This is the rear layer of a pneumatic gripper: it holds the air and carries the mounting face. Heights are from that face, angles from a common zero, and all pins and screws lie on a 70 mm circle.

- Mounting plate: 50 mm spigot, 1.5 mm high; 4 mm pin at 210°, up to 6 mm high; M5 bolts passing through at 30, 150 and 270°.
- Piston: 48.85 mm rim, stroke 5.5 mm. Its 20 mm foot rests at 5.5 mm, with the rim from 8 mm. Its seal, for a 49 mm bore, touches the wall between 10.2 and 18.3 mm.
- Body above: 85 mm across, joint at 28 mm. Its 50.95 mm spigot with O-ring reaches down to 23 mm. It has M4 threads every 60° from 0°, and a 4 mm dowel standing out 5 mm at 210°.
- Two M5 hose fittings with 7.5 mm gaskets, facing 90°, one for each side of the piston.
- Oiled air to 6 bar, 5 to 40 °C.
- 300 a year.

A round pressure vessel with a bolt circle suits a lathe and a drill. I turn it from 6061-T6 bar and hard anodise it, which gives the seal a hard bore at low mass.

The floor is 3.5 mm thick. Air on it gives 0.75 × 0.6 × (24.5/3.5)² = 22 MPa; the piston's foot, pressing down, about twice that.

The 49 mm bore runs straight to 18.5 mm, just past the seal's travel, then widens to 51 mm. The upper port, at 21.5 mm, opens into that wider part below the body's spigot, so the seal never crosses a hole edge. The lower port, at 7 mm, feeds the room round the piston's foot. A flat 0.7 mm deep gives both gaskets a seat.

At the mouth a 20° lead-in, 1 mm long, eases the O-ring in. The M4 screws enter from the rear in counterbores 5.5 mm deep, so their heads stay below the mounting face.

The part in build123d (millimetres):

```python
"""Cylinder."""

from math import cos, radians, sin, tan
from build123d import *

outer_d = 85
cylinder_h = 28
bolt_circle_r = 35
edge_break = 0.3
lead_in = 0.5
jaw_angles = (0, 120, 240)
mount_angles = [a + 30 for a in jaw_angles]
cylinder_screw_angles = [a + b for a in jaw_angles for b in (0, 60)]
cylinder_dowel_angle = 210
mount_hole_d = 5.5
recess_d = 50
recess_depth = 2
clock_hole_d = 4
clock_hole_depth = 6
clock_hole_angle = 210  # on the bolt circle
tap_drill = {4: 3.3, 5: 4.2}
drill_point = 140
mouth = 0.2  # chamfer on tapped and reamed holes
screw_hole_d = 4.5
screw_cbore_d = 8
cylinder_cbore_depth = 5.5
dowel_d = 4
dowel_slip_depth = 5.5
dowel_play = 0.1  # of the body's dowel in its hole here
ream_stock = 0.2
ream_runout = 1
bore_d = 49
floor_z = 5.5
gallery_z = 20.2  # the bore widens here, below the upper port
gallery_angle = 30
seal_lead_len = 1
seal_lead_angle = 20
seal_lead = seal_lead_len * tan(radians(seal_lead_angle))
port_angle = 90
port_heights = (7, 21.5)
port_flat_r = 41.8
port_d = 5
port_thread_depth = 5.5
port_drill_depth = 7.5
passage_d = 2.5
spigot_d = 51


def on_bolt_circle(angles, z=0):
    return [(bolt_circle_r * cos(radians(a)), bolt_circle_r * sin(radians(a)), z) for a in angles]


def from_below(points):
    """Places for holes that go up into an underside."""
    return [Location(point, (180, 0, 0)) for point in points]


def point_len(d):
    return d / 2 / tan(radians(drill_point / 2))


def turned(profile):
    """A solid of revolution about Z from its (radius, z) corners."""
    with BuildPart() as solid:
        with BuildSketch(Plane.XZ):
            Polygon(*profile, align=None)
        revolve(axis=Axis.Z)
    return solid.part


def blind_hole(d, depth, drill_d, drill_depth):
    """A tapped or reamed hole down from z = 0, with its chamfer and the drilled hole beyond it."""
    return turned([(0, 0), (d / 2 + mouth, 0), (d / 2, -mouth), (d / 2, -depth), (drill_d / 2, -depth),
                   (drill_d / 2, -drill_depth), (0, -drill_depth - point_len(drill_d))])


def tapped_hole(d, depth, drill_depth):
    return blind_hole(d, depth, tap_drill[d], drill_depth)


def reamed_hole(d, fit, depth):
    return blind_hole(d + fit, depth, d - ream_stock, depth + ream_runout)


r, bore, gallery, recess = outer_d / 2, bore_d / 2, spigot_d / 2, recess_d / 2
bore_top = gallery_z - (gallery - bore) / tan(radians(gallery_angle))
port = tapped_hole(port_d, port_thread_depth, port_drill_depth)
dowel_hole = reamed_hole(dowel_d, dowel_play, dowel_slip_depth)
clock_hole = reamed_hole(clock_hole_d, 0, clock_hole_depth)
with BuildPart() as cylinder:
    with BuildSketch(Plane.XZ):
        Polygon((0, recess_depth), (recess, recess_depth), (recess, edge_break), (recess + edge_break, 0),
                (r - lead_in, 0), (r, lead_in), (r, cylinder_h - edge_break), (r - edge_break, cylinder_h),
                (gallery + seal_lead, cylinder_h), (gallery, cylinder_h - seal_lead_len), (gallery, gallery_z),
                (bore, bore_top), (bore, floor_z), (0, floor_z), align=None)
    revolve(axis=Axis.Z)
    # Flat and ports
    flat = Plane.YZ.rotated((0, 0, port_angle)).offset(port_flat_r)
    with BuildSketch(flat):
        Rectangle(outer_d, 2 * cylinder_h)
    extrude(amount=r - port_flat_r, mode=Mode.SUBTRACT)
    with Locations(flat), Locations(*[(0, z) for z in port_heights]):
        add(port, mode=Mode.SUBTRACT)
        Hole(passage_d / 2, depth=port_flat_r - bore + 1)
    # Bolt circle
    with Locations(*on_bolt_circle(mount_angles)):
        Hole(mount_hole_d / 2)
    with Locations(*from_below(on_bolt_circle(cylinder_screw_angles))):
        CounterBoreHole(screw_hole_d / 2, screw_cbore_d / 2, cylinder_cbore_depth)
    with Locations(*on_bolt_circle([cylinder_dowel_angle], cylinder_h)):
        add(dowel_hole, mode=Mode.SUBTRACT)
    with Locations(*from_below(on_bolt_circle([clock_hole_angle]))):
        add(clock_hole, mode=Mode.SUBTRACT)

result = cylinder.part
```
